This is the fixed foot of a six-axis robot arm. Heights are from the machine table, angles from one locating pin.
- Table: M8 threads at 45°, 135°, 225° and 315°, and 8 mm pins at 0° and 180°, standing up 8 mm; all on a 132 mm circle.
- First joint, 116 mm across: its spigot, 111.9 mm across, seats at 21.7 mm and is 2.2 mm long, up to the joint's rim. Ten M4 screws on a 100 mm circle, at 0°, ±30°, ±60° and opposite, reach down to 13.5 mm.
- The joint's 89.4 mm collar hangs down to 16.2 mm. An M3 lock screw enters it at 270°, 18.7 mm up.
- An 8 mm cable in a 10 mm sleeve leaves at 90°. Inside, its clamp has two M3 screws 18 mm apart, and its earth lead needs an M4 screw.
- Load: 200 N m, tilting or twisting.
- Foot within 165 mm; 3,000 a year.

The underside, the joint's seat, the bolt lands and many holes need cutting, so a casting would save little. I turn the plate from 6061-T6 and mill the rest.

A 116 mm drum rises to 23.7 mm and carries the joint in a 112 mm pilot bore. Inside it is bored to 90 mm, which clears the collar and leaves room for the wires. That leaves 3 mm of metal inside the M4 threads and 6 mm outside. A 4 mm floor closes the underside and takes the clamp and earth threads.

The foot is 149 mm across and 8 mm thick under the bolts. Tilting by 200 N m loads each of two bolts with 200 / (2 × 0.093) = 1.1 kN, which is little for M8. Two pads stay 13 mm high, so the 8.5 mm deep pin holes remain blind. The cable hole sits 9.5 mm up, with a 14 mm notch in the foot before it.

The model, in CadQuery:

```python
"""Base plate."""

import math
import cadquery as cq

SHOULDER_Z = 89.2
EDGE = 0.3
PITCH = {2: 0.4, 2.5: 0.45, 3: 0.5, 4: 0.7, 6: 1, 8: 1.25}
LOCK_SCREW = 5
LOCK_SINK = 7


def polar(r, angle):
    return r * math.cos(math.radians(angle)), r * math.sin(math.radians(angle))


class LARGE:
    """The sizes of one joint module."""

    r, out = 58, 65.5
    m, seam_pcd, seam_angles = 4, 100, (30, 60, 90, 120, 150)  # seam
    seam_screw, washer, lip, spigot, lock_screw = 14, (9, 0.8), 3, 2, 16
    pilot_d = 112  # the seam's pilot bore; the spigot in it keeps a wall of 0.8 or more beside the keyholes


BASE_D, BASE_PCD, BASE_HOLE, BASE_DOWEL, BASE_FOOT, BASE_PAD, BASE_PAD_W = 149, 132, 8.5, 8, 8, 13, 70
BASE_H, BASE_ROOM, BASE_FLOOR = SHOULDER_Z - LARGE.out, 90, 4  # room and floor
BASE_CORNER = 3.5
BOLT_SEAT = 15.5
DOWEL_DEPTH = 8.5
BASE_COVE = 6
PAD_CHAMFER = 3
PAD_CHAMFER_FROM = 55
GROMMET_D = 10
NOTCH_W = 14
CLAMP_Y = 33
CLAMP_SCREWS = 18
EARTH_AT = (26, 26)
CABLE_Z = BASE_FLOOR + GROMMET_D / 2 + 0.5


def seam_depth(j):
    """How deep the seam's holes are tapped, from its face."""
    return j.seam_screw - j.washer[1] - j.lip + 2 * PITCH[j.m]


def seam_seat(j):
    """What is cut from a face that takes an output flange: the pilot bore, the tapped holes and the lock screw's hole."""
    seam = [polar(j.seam_pcd / 2, side * a) for side in (1, -1) for a in j.seam_angles]
    pilot = (
        cq.Workplane("XZ")
        .polyline([(0, -j.spigot), (j.pilot_d / 2, -j.spigot), (j.pilot_d / 2, -EDGE), (j.pilot_d / 2 + EDGE, 0), (0, 0)])
        .close()
        .revolve(360, (0, 0, 0), (0, 1, 0))
    )
    holes = cq.Workplane("XY").pushPoints(seam).circle(j.m / 2).extrude(-seam_depth(j))
    lock = cq.Workplane("YZ", origin=(-j.r, 0, -LOCK_SCREW)).circle(1.5).extrude(j.lock_screw)
    sink = cq.Solid.makeCone(
        1.5, LOCK_SINK / 2 + 1, LOCK_SINK / 2 - 0.5,
        cq.Vector(-j.r + LOCK_SINK / 2 - 1.5, 0, -LOCK_SCREW), cq.Vector(-1, 0, 0),
    )
    return pilot.union(holes).union(lock.union(cq.Workplane(obj=sink)))


BASE_BOLTS = [polar(BASE_PCD / 2, 45 + 90 * k) for k in range(4)]
BASE_DOWELS = [(side * BASE_PCD / 2, 0) for side in (1, -1)]
BASE_CLAMP = [(side * CLAMP_SCREWS / 2, CLAMP_Y) for side in (1, -1)]


def pad_chamfer():
    """What is cut from a pad's end: a bevel that runs out round in the cove."""
    size = 2 * PAD_CHAMFER
    end = cq.Solid.makeCone(0, size, size, angleDegrees=180)
    return (
        cq.Workplane("YZ")
        .polyline([(0, 0), (size, size), (-size, size)])
        .close()
        .extrude(BASE_D / 4)
        .union(cq.Workplane(obj=end).rotate((0, 0, 0), (0, 0, 1), 90))
    )


piece = (
    cq.Workplane("XZ")
    .lineTo(BASE_D / 2 - 0.5, 0)
    .lineTo(BASE_D / 2, 0.5)
    .lineTo(BASE_D / 2, BASE_FOOT - 0.5)
    .lineTo(BASE_D / 2 - 3, BASE_PAD)
    .lineTo(LARGE.r + BASE_COVE, BASE_PAD)
    .tangentArcPoint((LARGE.r, BASE_PAD + BASE_COVE), relative=False)
    .lineTo(LARGE.r, BASE_H - EDGE)
    .lineTo(LARGE.r - EDGE, BASE_H)
    .lineTo(0, BASE_H)
    .close()
    .revolve(360, (0, 0, 0), (0, 1, 0))
)
room = cq.Workplane("XY", origin=(0, 0, BASE_FLOOR)).circle(BASE_ROOM / 2).extrude(BASE_H - LARGE.spigot - BASE_FLOOR)
piece = piece.cut(room)

# milled down for the bolts; two pads stay for the dowels
lands = (
    cq.Workplane("XY", origin=(0, 0, BASE_FOOT))
    .circle(BASE_D)
    .circle(LARGE.r + 2)
    .extrude(BASE_H)
    .cut(cq.Workplane("XY").box(3 * BASE_D, BASE_PAD_W, 4 * BASE_H))
    .edges("|Z")
    .edges(cq.selectors.BoxSelector((-LARGE.r, -LARGE.r, 0), (LARGE.r, LARGE.r, 2 * BASE_H)))
    .fillet(BASE_CORNER)
)
piece = piece.cut(lands)

for turn in (0, 180):
    for side in (1, -1):
        piece = piece.cut(
            pad_chamfer()
            .translate((PAD_CHAMFER_FROM, side * BASE_PAD_W / 2, BASE_PAD - PAD_CHAMFER))
            .rotate((0, 0, 0), (0, 0, 1), turn)
        )

piece = piece.cut(seam_seat(LARGE).rotate((0, 0, 0), (0, 0, 1), 90).translate((0, 0, BASE_H)))

piece = (
    piece
    .cut(cq.Workplane("XY").pushPoints(BASE_BOLTS).circle(BASE_HOLE / 2).extrude(BASE_H))
    .cut(cq.Workplane("XY", origin=(0, 0, BASE_FOOT)).pushPoints(BASE_BOLTS).circle(BOLT_SEAT / 2).extrude(BASE_H))
    .cut(cq.Workplane("XY").pushPoints(BASE_DOWELS).circle(BASE_DOWEL / 2).extrude(DOWEL_DEPTH))
    .cut(cq.Workplane("XY").pushPoints(BASE_CLAMP).circle(1.5).extrude(BASE_H))
    .cut(cq.Workplane("XY").pushPoints([EARTH_AT]).circle(2).extrude(BASE_H))
)

# the cable's notch and hole
notch = (
    cq.Workplane("XY")
    .center(0, LARGE.r + 2 + 15)
    .rect(NOTCH_W, 30)
    .extrude(BASE_PAD)
    .edges("|Z")
    .fillet(BASE_CORNER)
)
cable = cq.Workplane("XZ", origin=(0, LARGE.r, CABLE_Z)).circle(GROMMET_D / 2).extrude(15, both=True)

result = piece.cut(notch).cut(cable)
```
